A robot's cables rise through the middle of its first reducer, and this standing tube keeps them out of the oil. Measure upward from the underside of the base's deck. The deck has a 68 mm bore, 18 mm deep, and four M5 threads in its underside on an 84 mm circle; no oil may pass down this joint. Above it the tube passes through the reducer's 72 mm bore, whose upper part turns at about 1,200 rpm.

A 68 × 85 × 8 mm lip seal, turning with the column at up to 33 rpm, runs on the tube between 181 and 189 mm. Directly above the seal lies the flange of a plastic liner, whose 58.8 mm skirt hangs 30 mm down inside the tube. The tube carries no load but the cables' rubbing. One goes into each of 1,000 robots a year.

The seal wants a round, smooth surface, so the tube is turned, from S235. Turning leaves a fine thread that can carry oil past the lip, so the track from 181 mm up must then be plunge-ground, to Ra 0.2 to 0.8 µm. The lip slides at only π × 0.068 × 33/60 = 0.12 m/s, which doesn't call for a hardened track.

Outside it measures 67.96 mm, to slide into the deck and suit the seal. That leaves 2 mm all round to the spinning reducer. The 60 mm bore clears the liner's skirt by 0.6 mm a side and leaves a 4 mm wall.

A flange 94 mm across and 6 mm thick bolts up from below, so the tube can be drawn out downward, but only with the robot lifted off its floor: the tube is 194.5 mm long, and the deck's underside is 175 mm above the floor. A groove from 8 to 11 mm holds an O-ring inside the deck's bore and leaves 2.5 mm of wall beneath it. The tube stops at 188.5 mm, 0.5 mm short of the liner's flange. Its top edge is chamfered to lead it through the lip, and the bore's edges are eased for the cables.

The top chamfer is 2 mm deep and 3.5 mm long, which is 30° to the axis. It leaves the end 64 mm across, as a lip for a 68 mm shaft wants. A chamfer of 1 mm at 45° would leave 66 mm, so the lip could be nicked or folded and let oil in to the cables. The bore's top chamfer is 1 mm, against 1.5 mm at the bottom, to leave a 1 mm rim. The full diameter ends at 185 mm, so the lip must bear more than 4 mm below the seal's top. It lies toward the oil, in the seal's lower half, but the room is small: check its place on the seal maker's drawing before the chamfer is cut.

CAD program (CadQuery, mm):

```python
"""Cable tube."""

import cadquery as cq

CLEARANCE = {3: 3.4, 4: 4.5, 5: 5.5, 6: 6.6, 8: 9.0, 10: 11.0, 20: 22.0}  # ISO 273 medium

DECK_UNDER = 175
TUBE_D, TUBE_BORE, TUBE_FLANGE, TUBE_TOP = 68, 60, (94, 6), 363.5
TUBE_RING, TUBE_GROOVE = (65, 2), (8, 3)  # an O-ring keeps the oil from running down the tube; its groove: from, width
TUBE_LEAD = (2, 3.5)  # the top's chamfer, which opens the seal's lip: depth, length
TUBE_BOLTS = (42, 4, 45)  # radius, count, start angle
BOLT_SIZE = 5

bore = TUBE_BORE / 2
flange = TUBE_FLANGE[0] / 2
bottom = -TUBE_FLANGE[1]
outer = TUBE_D / 2 - 0.02
top = TUBE_TOP - DECK_UNDER

# Half section: radius, height
pipe = (
    cq.Workplane("XZ")
    .moveTo(bore + 1.5, bottom)
    .lineTo(flange - 0.5, bottom)
    .lineTo(flange, bottom + 0.5)
    .lineTo(flange, -0.5)
    .lineTo(flange - 0.5, 0)
    .lineTo(outer + 0.5, 0)
    .tangentArcPoint((outer, 0.5), relative=False)
    .lineTo(outer, top - TUBE_LEAD[1])
    .lineTo(outer - TUBE_LEAD[0], top)
    .lineTo(bore + 1, top)
    .lineTo(bore, top - 1)
    .lineTo(bore, bottom + 1.5)
    .close()
    .revolve(360, (0, 0, 0), (0, 1, 0))
)

# O-ring groove
groove = (
    cq.Workplane("XY", origin=(0, 0, TUBE_GROOVE[0]))
    .circle(TUBE_D / 2)
    .circle(TUBE_RING[0] / 2)
    .extrude(TUBE_GROOVE[1])
)

# Screw holes through the flange
radius, count, start = TUBE_BOLTS
holes = (
    cq.Workplane("XY", origin=(0, 0, bottom))
    .polarArray(radius, start, 360, count)
    .circle(CLEARANCE[BOLT_SIZE] / 2)
    .extrude(TUBE_FLANGE[1])
)

result = pipe.cut(groove).cut(holes)
```
